- The plume of a toy terrier's wagging tail.
- One a toy, 100,000 a year.
- Datum: centre of the tail hole at the top of the coat; the hole is 20.75 across, and the sleeve is sewn into it.
- Inside: a bendable core leaning 20° rearward, with a soft filling. The filling starts at the hole, is 25 mm across at its widest, 14 mm up, and ends 48 mm above and 18 mm behind the datum, where it is 13 mm across.
- The core swings about 17° to each side, nearly twice a second, with under 10 mN m to spare. It turns about a point 25 mm below the hole, so at the hole it shifts about 8 mm to each side; its filling is 16 mm across there.
- Children pull it: 90 N must not tear it out.
- It should look full and long-haired from every side, like the coat.

The tail moves while the coat stands still, so the narrowest place should be where they meet. The sleeve has a plain neck, 20 mm across and 7 mm long, that fits the hole. Its cloth is bare of long pile there, which makes a clean seam. Its lower 6 mm lie inside the coat as seam allowance, so it is the plume's underside and the coat that give with the swing.

Above the neck it opens at once into a plume about 36 mm wide and 44 mm deep. That leaves room round the 25 mm filling, so the cloth rides loosely there. At the hole it doesn't: the filling reaches 8 + 8 = 16 mm to each side and the neck only 10 mm, so each swing drags neck and coat up to 6 mm along, and that brakes the drive. Before the sleeve is made, the coat must be given at least 6 mm of slack on each side of the hole, and the drag must be measured against the 10 mN m to spare. The top leans rearward with the core and closes about 58 mm above the coat.

It is long-pile plush, matching the coat, cut as two mirrored halves, sewn inside out and turned through the neck. Pile runs from the tip toward the root.

A pull goes through the cloth to the seam round the neck: 90 N over a 63 mm circumference is 1.4 N per mm. Stitching and backing are to be tested at that.

The model, in CadQuery:

```python
"""Tail sleeve. z = 0 is the neck's lower rim, 6 mm below the datum at the top of the coat; +y is rearward."""

import cadquery as cq
import math


def polar(r, angle, about=(0, 0)):
    return about[0] + r * math.cos(math.radians(angle)), about[1] + r * math.sin(math.radians(angle))


CLOTH = 0.45
LOCK_W, LOCK_H, TUFT_H = 5, 4.5, 6
FURROW, RIDGE = 65, 110  # the sharpest folds that the backing takes
RUMP_Z = 117
TAIL_Z = 111
TAIL_R = 10
TAIL_PADS = [(0, 8, 15, 18, 22, 22), (0, 17, 43, 16, 18, 21)]
ZERO = (0, 0, 0)
ALONG_Y = (0, 1, 0)


class Random:
    """A Mersenne Twister, so that a seed always gives the same fur."""

    def __init__(self, seed):
        self.state, self.at = [19650218], 0
        for i in range(1, 624):
            last = self.state[-1]
            self.state.append((1812433253 * (last ^ last >> 30) + i) & 0xFFFFFFFF)
        i = 1
        for step in range(624 + 623):
            last = self.state[i - 1]
            last ^= last >> 30
            if step < 624:
                word = (self.state[i] ^ (last * 1664525)) + seed
            else:
                word = (self.state[i] ^ (last * 1566083941)) - i
            self.state[i] = word & 0xFFFFFFFF
            i += 1
            if i == 624:
                self.state[0], i = self.state[623], 1
        self.state[0] = 0x80000000

    def bits(self, count):
        mt, k = self.state, self.at
        y = (mt[k] & 0x80000000) | (mt[(k + 1) % 624] & 0x7FFFFFFF)
        mt[k] = mt[(k + 397) % 624] ^ (y >> 1) ^ (0x9908B0DF if y & 1 else 0)
        y, self.at = mt[k], (k + 1) % 624
        y ^= y >> 11
        y ^= (y << 7) & 0x9D2C5680
        y ^= (y << 15) & 0xEFC60000
        y ^= y >> 18
        return y >> (32 - count)

    def random(self):
        high, low = self.bits(27), self.bits(26)
        return (high * 67108864 + low) / 9007199254740992

    def uniform(self, a, b):
        return a + (b - a) * self.random()

    def choice(self, items):
        count = len(items)
        k = self.bits(count.bit_length())
        while k >= count:
            k = self.bits(count.bit_length())
        return items[k]


def plus(p, q, k=1.0):
    return p[0] + q[0] * k, p[1] + q[1] * k, p[2] + q[2] * k


def added(points):
    total = ZERO
    for p in points:
        total = plus(total, p)
    return total


def dot(p, q):
    return p[0] * q[0] + p[1] * q[1] + p[2] * q[2]


def mix(p, q, k):
    return plus(p, plus(q, p, -1), k)


def unit(p):
    return plus(ZERO, p, 1 / math.hypot(*p, 1e-12))


def normal(a, b, c):
    p, q = plus(b, a, -1), plus(c, a, -1)
    return unit((p[1] * q[2] - p[2] * q[1], p[2] * q[0] - p[0] * q[2], p[0] * q[1] - p[1] * q[0]))


def running(lengths):
    """The running total of some lengths, from 0."""
    run = [0]
    for length in lengths:
        run.append(run[-1] + length)
    return run


def bisect(run, s):
    """How many entries of a running total are not beyond s."""
    return sum(1 for r in run if r <= s)


def outside(pads, p, blend=2.5):
    """How far a point lies outside the blended pads."""
    total = 0
    for x, y, z, a, b, c in pads:
        for centre in {x, -x}:
            u, v, w = (p[0] - centre) / a, (p[1] - y) / b, (p[2] - z) / c
            reach = math.hypot(u, v, w)
            total += math.exp((1 - reach) * reach / math.hypot(u / a, v / b, w / c, 1e-9) / blend)
    return -blend * math.log(total)


def along(points, shares):
    """The points at these shares of a polyline's length."""
    run = running(map(math.dist, points, points[1:]))
    spots = [(min(bisect(run, share * run[-1]), len(run) - 1), share * run[-1]) for share in shares]
    return [mix(points[i - 1], points[i], (s - run[i - 1]) / (run[i] - run[i - 1] + 1e-12)) for i, s in spots]


def strand(pads, start, end, side, angle):
    """One line of a form, the way its pile runs: round the axis from start to end, from a tip or rim to a tip or rim."""
    length, out = math.dist(start, end), plus((math.sin(angle), 0, 0), side, math.cos(angle))
    spot = lambda r, h: plus(mix(start, end, h / length), out, r)
    r, h = 1.0, 0.0
    tip = outside(pads, spot(r, h)) > 0
    while abs(d := outside(pads, spot(r, h))) > 0.01:
        r, h = (r, h + 0.7 * d) if tip else (r - 0.7 * d, h)
    line = [(r, h, 0)]
    while h < length and r >= 1:
        d = outside(pads, spot(r, h))
        gr, gh = (outside(pads, spot(r + 0.01, h)) - d) * 100, (outside(pads, spot(r, h + 0.01)) - d) * 100
        g = math.hypot(gr, gh)
        r, h = r - (1.5 * gh + d * gr / g) / g, h + (1.5 * gr - d * gh / g) / g
        line.append((r, h, 0))
    a, b = line[-2:]
    line[-1] = mix(a, b, (length - a[1]) / (h - a[1]) if h >= length else (1 - a[0]) / (r - a[0]))
    return [spot(r, h) for r, h, _ in line]


def strands(pads, start, end, side=ALONG_Y):
    return [strand(pads, start, end, side, math.pi * k / 60) for k in range(61)]


def rings(lines, rows, width, luck):
    """Rings of (strand number, point) from seam to seam; every other ring is staggered, and the points stray a little."""
    out, last = [], len(lines) - 1
    for i in range(rows + 1):
        levels = list(zip(*(along(line, [min(max(i + stray, 0), rows) / rows for stray in (0, -0.2, 0.2)]) for line in lines)))
        flow = [unit(plus(b, a, -1)) for a, b in zip(*levels[1:])]
        run = running(math.dist(a, plus(b, f, dot(plus(a, b, -1), f))) for a, b, f in zip(levels[0], levels[0][1:], flow))
        count, ring = round(run[-1] / width), [(0, (0, *levels[0][0][1:]))]
        for k in range(1, count + i % 2):
            s = (k + luck.uniform(-0.2, 0.2) - i % 2 / 2) / count * run[-1] if count > 1 else 0
            j, level = bisect(run, s), luck.choice(levels if 0 < i < rows else levels[:1])
            share = (s - run[j - 1]) / (run[j] - run[j - 1])
            ring.append((j - 1 + share, mix(level[j - 1], level[j], share)))
        out.append([*ring, (last, (0, *levels[0][-1][1:]))] if count > 1 else ring[:1])
    return out


def hem(y, z, a, b, count, square=2):
    """An even ring where a skin is sewn or glued to another piece: an oval, or squarer."""
    ways = [polar(1, 180 * k / count) for k in range(count + 1)]
    spots = [(round(a * s / reach, 9), y + b * c / reach) for c, s in ways for reach in [(abs(c) ** square + abs(s) ** square) ** (1 / square)]]
    return [(60 * k / count, (x, y, z)) for k, (x, y) in enumerate(spots)]


def stitched(hoops):
    """The facets between rings: those that point down from a ring, and those that point up, by their base."""
    places, lower, upper, first = [k for ring in hoops for k, _ in ring], [], {}, 0
    for a, b in zip(hoops, hoops[1:]):
        i, j, last_i, last_j = first, first + len(a), first + len(a) - 1, first + len(a) + len(b) - 1
        while i < last_i or j < last_j:
            if j == last_j or i < last_i and places[i] + places[i + 1] < places[j] + places[j + 1]:
                lower.append((i, i + 1, j))
                i += 1
            else:
                upper[j, j + 1] = i
                j += 1
        first += len(a)
    return lower, upper


def pelt(hoops, height, tuft, luck, bare=(0, -1)):
    """The left half of a plush skin, as points and facets. A pointed lock rises from each diamond between the rings, and here and there a tuft."""
    (lower, upper), base, pile, fast = stitched(hoops), [], [], set()
    for ring in hoops:
        for _, p in ring:
            long = float(all(ring is not hoops[k] for k in bare))
            fast |= set() if long else {len(base)}
            base.append((0, *p[1:]) if p[0] == 0 else p)
            pile.append(long)
    inner, facets, flat = list(base), [], {}
    for left, right, low in lower:
        up = normal(base[left], base[right], base[low])
        inner[low] = plus(base[low], (up[0] * (base[low][0] != 0), *up[1:]), tuft * pile[low] * luck.random() ** 3)
    for left, right, low in lower:
        long = min(pile[left], pile[right], pile[low] + 0.6)
        if long < 0.15:
            facets.append((left, right, low))
            continue
        tip, up, root = len(inner), normal(inner[left], inner[right], inner[low]), upper.pop((left, right), None)
        flat[tip] = left, right, low
        inner.append(plus(mix(mix(inner[left], inner[right], 0.5), inner[low], luck.uniform(0.4, 0.8)), up, height * luck.uniform(0.3, 1.2) * long))
        facets += [(right, low, tip), (low, left, tip), *([(left, right, tip)] if root is None else [(left, root, tip), (root, right, tip)])]
    facets += [(right, left, root) for (left, right), root in upper.items()]
    brush(inner, facets, base, flat, fast)
    return inner, facets


def brush(points, facets, base, flat, fast):
    """Lays the locks down, then the tufts, and at last eases the backing, until the cloth can follow every ridge and furrow."""
    owner = {(f[k - 1], f[k]): f for f in facets for k in range(3)}
    every = [(f, owner.get((b, a), f), a, b) for (a, b), f in owner.items() if (a < b if (b, a) in owner else points[a][0] == points[b][0] == 0)]
    folds, floor, around = every, min(p[2] for p in base), {}
    for a, b in owner:
        around.setdefault(a, []).append(b)
    for stroke in range(160):
        sharp = set()
        for f, g, a, b in folds:
            twin = lambda p: (-p[0], *p[1:]) if f is g else p
            up, other = normal(*(points[k] for k in f)), twin(normal(*(points[k] for k in g)))
            hollow = dot(up, plus(twin(points[sum(g) - a - b]), points[a], -1)) > 0
            if dot(up, other) < math.cos(math.radians(FURROW if hollow else RIDGE)):
                sharp |= {k for k in f + g if k in flat or stroke > 20} - fast
        sharp |= {k for k in flat if points[k][0] < 0.6 or points[k][2] < floor + 0.6}
        for k in sorted(sharp):
            rest = mix(mix(points[flat[k][0]], points[flat[k][1]], 0.5), points[flat[k][2]], 0.1) if k in flat else base[k]
            if stroke > 60:
                middle = plus(ZERO, added(points[i] for i in around[k]), 1 / len(around[k]))
                rest = (middle[0] * (points[k][0] != 0), *middle[1:])
            points[k] = mix(points[k], rest, 0.07)
        folds = [fold for fold in every if not sharp.isdisjoint(fold[0] + fold[1])] if stroke != 20 else every


def backed(inner, facets):
    """The skin with the points on the outside of its cloth."""
    sides = {(f[k - 1], f[k]) for f in facets for k in range(3)}
    rim = {k for a, b in sides if (b, a) not in sides and inner[a][0] + inner[b][0] > 0 for k in (a, b)}
    near, outer = [[] for _ in inner], []
    for facet in facets:
        for k in facet:
            near[k].append(normal(*(inner[i] for i in facet)))
    for k, faces in enumerate(near):
        free = lambda v: (v[0] * (inner[k][0] != 0), v[1], v[2] * (k not in rim))
        lift = plus(ZERO, unit(free(added(faces))), 0.95 * CLOTH)
        for n in faces * 10:
            lift = plus(lift, free(n), (min(max(dot(lift, n), 0.75 * CLOTH), CLOTH) - dot(lift, n)) / 2)
            lift = plus(ZERO, lift, min(1, 1.1 * CLOTH / math.hypot(*lift)))
        outer.append(plus(inner[k], lift))
    return inner, outer, facets


def both_sides(skin):
    """A half skin and its mirror image, as one."""
    inner, outer, facets = skin
    twin = [k if p[0] == 0 else k + len(inner) for k, p in enumerate(inner)]
    return *([*points, *((-x, y, z) for x, y, z in points)] for points in (inner, outer)), [*facets, *((twin[c], twin[b], twin[a]) for a, b, c in facets)]


def faceted(points, facets):
    faces = [cq.Face.makeFromWires(cq.Wire.makePolygon([cq.Vector(*points[k]) for k in facet], close=True)) for facet in facets]
    return cq.Solid.makeSolid(cq.Shell.makeShell(faces))


def plush(skin):
    """The cloth between the inside and the outside of a skin."""
    inner, outer, facets = skin
    n, sides = len(inner), {(f[k - 1], f[k]) for f in facets for k in range(3)}
    rim = [half for a, b in sorted(sides) if (b, a) not in sides for half in ((b, a, a + n), (b, a + n, b + n))]
    return faceted(outer + inner, [*facets, *((c + n, b + n, a + n) for a, b, c in facets), *rim])


def tail_pelt():
    luck, neck = Random(4), [hem(0, z, TAIL_R, TAIL_R, 10) for z in (RUMP_Z - TAIL_Z + 1, 0)]
    return both_sides(backed(*pelt([*rings(strands(TAIL_PADS, (0, 20, 70), (0, 6, 10)), 5, LOCK_W, luck), *neck], LOCK_H, TUFT_H, luck, (0, -2, -1))))


skin = tail_pelt()

sleeve = cq.Workplane(obj=plush(skin)).clean()

result = sleeve
```
